- Carries one drive wheel of a mobile robot and lets it rise and fall 8 mm (3.3 degrees). One design must serve left and right.
- Datum: wheel axle; x to the rear, y up.
- Wheel reducer: 60 mm spigot, six M5 on a 70 mm circle, the first at 30 degrees.
- Pivot: x -140, y -21.5, on a 12 mm pin in two flanged bushes, 16 mm outside and 9 mm long, in a 24 mm fork; each flange is 1.8 mm.
- Coil spring at x 85, on a 33 mm round seat whose underside is at y 6. A fixed upright 10 mm screw passes through its middle.
- Below it, a rubber stop at y -21 must be met after 13 mm of droop.
- Anti-roll bar, 27.5 mm wide, lies across the arm at x -64, underside at y -8.5, held by two M6 13 mm apart along x.
- Loads with the wheel fully raised: about 320 N at the tyre, 170 N from the spring.
- Dusty, splashed floors; 3,000 a year.

Everything here lies in one plane, so a plate does the job. I cut the outline from steel with 1 mm spare on each face, then face it to 20 mm, which leaves 2 mm a side in the fork for the bush flanges. The reducer seat and pivot are bored in one set-up, which keeps axle and pin parallel.

All features sit symmetrically in the thickness, so the same part fits both sides.

A ring of 42 mm radius surrounds the reducer. Behind it a lug 16 mm high carries the spring: 170 N x 43 mm = 7.3 N m at the ring, about 9 MPa. A 2 mm recess locates the seat. The guide hole is 15 mm, because the lug shifts up to 2 mm fore and aft past the fixed screw as the arm swings.

The bar's slot, 28 mm wide, is milled on the upper edge and locates the bar; its two threads are 13 mm deep. Zinc plating covers all but the masked fits.

The model, in build123d:

```python
"""Swing arm. Its upper edge is milled for the tie bar and for the spring's seat."""

from functools import cache
from math import cos, radians, sin, sqrt, tan
from build123d import *

TYRE_D = 125
AXLE_Z = TYRE_D / 2
ARM_L = 140
ARM_T = 20
ARM_RING = 42
ARM_EYE = 13
LUG_H = 16
PIVOT_Z = 41
BUSH_D = 16
TIE_X = -64
TIE_Z = 54
TIE_W = 27.5
TIE_PITCH = 13
TIE_TAP = 13
SPRING_X = 85
SEAT_D = 33
SEAT_SINK = 2
GUIDE_HOLE = 15
REDUCER_D = 60
REDUCER_PCD = 70
PITCH = {3: 0.5, 4: 0.7, 5: 0.8, 6: 1, 8: 1.25}  # ISO metric coarse
UP = (Align.CENTER, Align.CENTER, Align.MIN)


def blended(points, blends):
    """The lines round a polygon; blends are (index of a square corner, how far a smooth blend reaches along each side)."""
    reach, ps = dict(blends), [Vector(*p) for p in points]
    ends = [[p + (q - p).normalized() * reach.get(k, 0) for q in (ps[k - 1], ps[(k + 1) % len(ps)])] for k, p in enumerate(ps)]
    with BuildLine() as line:
        for k, p in enumerate(ps):
            Line(ends[k - 1][1], ends[k][0])
            if k in reach:
                Bezier(ends[k][0], p, ends[k][1], weights=[1, sqrt(0.5), 1])
    return line.edges()


def outline(points, plane=Plane.XY, rounds=(), blends=()):
    """A closed sketch through points; rounds are (index of a corner, radius)."""
    with BuildSketch() as sketch:
        with BuildLine():
            add(blended(points, blends)) if blends else Polyline(*points, close=True)
        make_face()
        for k, r in rounds:
            fillet(sketch.vertices().sort_by_distance((*points[k], 0))[0], r)
    face = sketch.face()
    return plane * (face if face.normal_at().Z > 0 else -face)


def turned(points, rounds=(), blends=()):
    """A solid of revolution about Z from (radius, z) points."""
    with BuildPart() as part:
        revolve(outline(points, Plane.XZ, rounds, blends), Axis.Z)
    return part.part


def tap_drill(d):
    return round(d - PITCH[d] + 0.01, 1)


def drill_depth(d, depth):
    """How deep the full drill diameter goes for a thread of that depth."""
    return depth + 2 * PITCH[d]


def point(d):
    """Length of a 118 degree drill point."""
    return d / 2 / tan(radians(59))


@cache
def tapped(d, depth):
    """A blind tapped hole, from z = 0 down."""
    r, deep = tap_drill(d) / 2, drill_depth(d, depth)
    return turned([(0, 1), (d / 2, 1), (d / 2, -depth), (r, -depth), (r, -deep), (0, -deep - point(2 * r))])


def around(at, points):
    return [(at[0] + x, at[1] + y) for x, y in points]


def on_circle(d, count, start=0):
    return [(d / 2 * cos(radians(start + 360 * k / count)), d / 2 * sin(radians(start + 360 * k / count))) for k in range(count)]


REDUCER_SCREWS = on_circle(REDUCER_PCD, 6, 30)
ARM_PIVOT = (-ARM_L, PIVOT_Z - AXLE_Z)
LUG_END, TIE_SEAT_W, SEAT_RECESS = SPRING_X + 22, TIE_W + 0.5, SEAT_D + 0.2


def swing_arm_blank(stock=0):
    with BuildPart() as part:
        with BuildSketch(Plane.XY.offset(-stock)) as plan:
            Circle(ARM_RING)
            add(outline([*around(ARM_PIVOT, [(0, ARM_EYE - 1), (0, 1 - ARM_EYE)]), (0, -26), (0, -5)]))
            with Locations(ARM_PIVOT):
                Circle(ARM_EYE)
            with Locations((LUG_END / 2, 0)):
                RectangleRounded(LUG_END, LUG_H, 4)
            corners = ShapeList(v for v in plan.vertices() if abs(Vector(v).length - ARM_RING) < 0.01 and abs(v.Y) > 1).sort_by(Axis.X)
            fillet(corners[1:], 15)
            fillet(plan.vertices().sort_by_distance(corners[0])[0], 7)  # leaves room for the tie bar
            Circle(REDUCER_D / 2 - 1.5, mode=Mode.SUBTRACT)
        extrude(amount=ARM_T + 2 * stock)
    return part.part


edge = Pos(0, 0, ARM_T / 2) * Rot(X=-90)
with BuildPart() as part:
    add(swing_arm_blank())
    for points, d in (([(0, 0)], REDUCER_D), ([ARM_PIVOT], BUSH_D), (REDUCER_SCREWS, 5.5)):
        with Locations(*points):
            Cylinder(d / 2, ARM_T, align=UP, mode=Mode.SUBTRACT)
    chamfer([e for e in part.edges().filter_by(GeomType.CIRCLE) if e.is_closed and e.radius > 5], 0.5)
    with Locations(edge * Pos(SPRING_X, 0, LUG_H / 2 - SEAT_SINK)):
        Cylinder(GUIDE_HOLE / 2, 2 * LUG_H, mode=Mode.SUBTRACT)
        Cylinder(SEAT_RECESS / 2, LUG_H, align=UP, mode=Mode.SUBTRACT)
    with Locations(edge * Pos(TIE_X, 0, TIE_Z - AXLE_Z)):
        Box(TIE_SEAT_W, 2 * ARM_T, 5, align=UP, mode=Mode.SUBTRACT)
        with Locations((-TIE_PITCH / 2, 0), (TIE_PITCH / 2, 0)):
            add(tapped(6, TIE_TAP), mode=Mode.SUBTRACT)

result = part.part
```
